Before a brick clamp's finger tips reach a table or kiln car, something loose must touch it and give a signal.

Datum: the top of a guide block, 40 mm thick, with an upright hole of 10.3 mm.
- The piece hangs in that hole by its own weight and slides up when it touches.
- A flat proximity sensor lies on the block, 9.5 mm from the hole's axis, and must see the piece's top end while it hangs. Range 3 mm.
- The finger tips are 234 mm below the datum; contact is wanted at least 20 mm sooner.
- A bought shaft collar of 10 mm bore, clamped below the block, limits the lift to 40 mm.
- It must press only lightly on the deck.

Quantity: 800 a year.

The piece needs a stop at the top and a plain shank below, so it is bright-drawn 10 mm S235 rod, cut to length, with a head upset on one end. Hot-rolled rod may be 0.4 mm too thick, and would then jam in the hole and not enter the collar. Upsetting makes the head from the rod itself, with no turning down from thicker bar.

The head is 16 mm across and 5 mm high. It rests on the block and passes 1.5 mm from the sensor, inside its 3 mm range. When the rod rises, the head leaves the sensor and the signal changes.

Overall length is 269 mm, of which 264 mm hang below the datum. The tip is therefore 30 mm ahead of the fingers. With 40 mm of lift it can rise clear above their tips. The rod weighs 0.17 kg, so it rests on the deck with under 2 N. The lower end is plain, so the collar slides on from below.

The part in build123d (millimetres):

```python
"""Feeler rod. z = 0 is the head's top and z runs down to the tip; the guide block's top is at z = 5."""

from math import radians, sin, tan
from build123d import *

LEAD_IN = 0.8
AIR_PORT = 13.16  # G1/4 to ISO 228
PITCH = {3: 0.5, 4: 0.7, 5: 0.8, 6: 1, 8: 1.25, 10: 1.5, 12: 1.75, AIR_PORT: 1.34, 16: 2, 20: 2.5, 24: 2, 30: 2, 33: 2, 40: 1.5, 50: 1.5, 58: 2, 60: 2, 70: 2}
SIDE = Location(Plane.XZ)


def up(z, at=(0, 0)):
    """A place on a face that looks along +z."""
    return Pos(*at, z)


def outline(corners):
    """A face through corners (x, y) or (x, y, radius)."""
    points, edges, ends = [Vector(*c[:2]) for c in corners], [], []
    for k, corner in enumerate(corners):
        p, r = points[k], corner[2] if len(corner) > 2 else 0
        a, b = (points[k - 1] - p).normalized(), (points[(k + 1) % len(points)] - p).normalized()
        half = radians(a.get_angle(b)) / 2
        ends.append((p + a * r / tan(half), p + (a + b).normalized() * (r / sin(half) - r), p + b * r / tan(half)) if r else (p, None, p))
    for k, (start, middle, end) in enumerate(ends):
        edges += [Edge.make_line(ends[k - 1][2], start)] + ([Edge.make_three_point_arc(start, middle, end)] if middle is not None else [])
    face = Face(Wire(edges))
    return face if face.normal_at().Z > 0 else outline(corners[::-1])


def oblong(x0, x1, y0, y1, r=0):
    return [(x0, y0, r), (x1, y0, r), (x1, y1, r), (x0, y1, r)]


def prism(corners, z0, z1):
    with BuildPart() as p:
        extrude(up(z0) * outline(corners), z1 - z0)
    return p.part


def turned(profile):
    """A solid of revolution about z through corners (radius, z)."""
    with BuildPart() as p:
        revolve(SIDE * outline(profile), Axis.Z)
    return p.part


def machine(cuts):
    """Takes the features out of the part that is being built."""
    faces, holes = [], []
    for kind, _, places, d, depth, more in cuts:
        r = d / 2
        if kind == "flat":
            tool = prism(oblong(-r, r, -more / 2, more / 2, 10), 0, depth)
        elif kind == "slot":
            tool = prism(oblong(-r, r, -more / 2, more / 2), -depth, 0)
        elif kind == "face":
            tool = turned(oblong(more / 2, r, 0, depth))
        elif kind == "bore":
            tool = turned([(0, -more), (r + LEAD_IN, -more), (r, -more - LEAD_IN), (r, -depth), (0, -depth)])
        elif kind == "tap" and more:
            core = r - PITCH[d] / 2
            tool = turned([(0, 0), (r, 0), (r, -depth), (core, -depth), (core, -depth - more), (0, -depth - more)])
        else:
            tool = turned(oblong(0, r, -depth, 0))
        (faces if kind in ("flat", "face") else holes).extend(place * tool for place in places)
    for tools in filter(None, (faces, holes)):
        add(tools, mode=Mode.SUBTRACT)


FEELER_D = 10
FEELER_HEAD = (16, 5)
FEELER_L = 269
profile = [(0, 0), (FEELER_HEAD[0] / 2, 0), (FEELER_HEAD[0] / 2, FEELER_HEAD[1]), (FEELER_D / 2, FEELER_HEAD[1]), (FEELER_D / 2, FEELER_L), (0, FEELER_L)]
cuts = ()

with BuildPart() as p:
    revolve(SIDE * outline(profile), Axis.Z)
    machine(cuts)

result = p.part
```
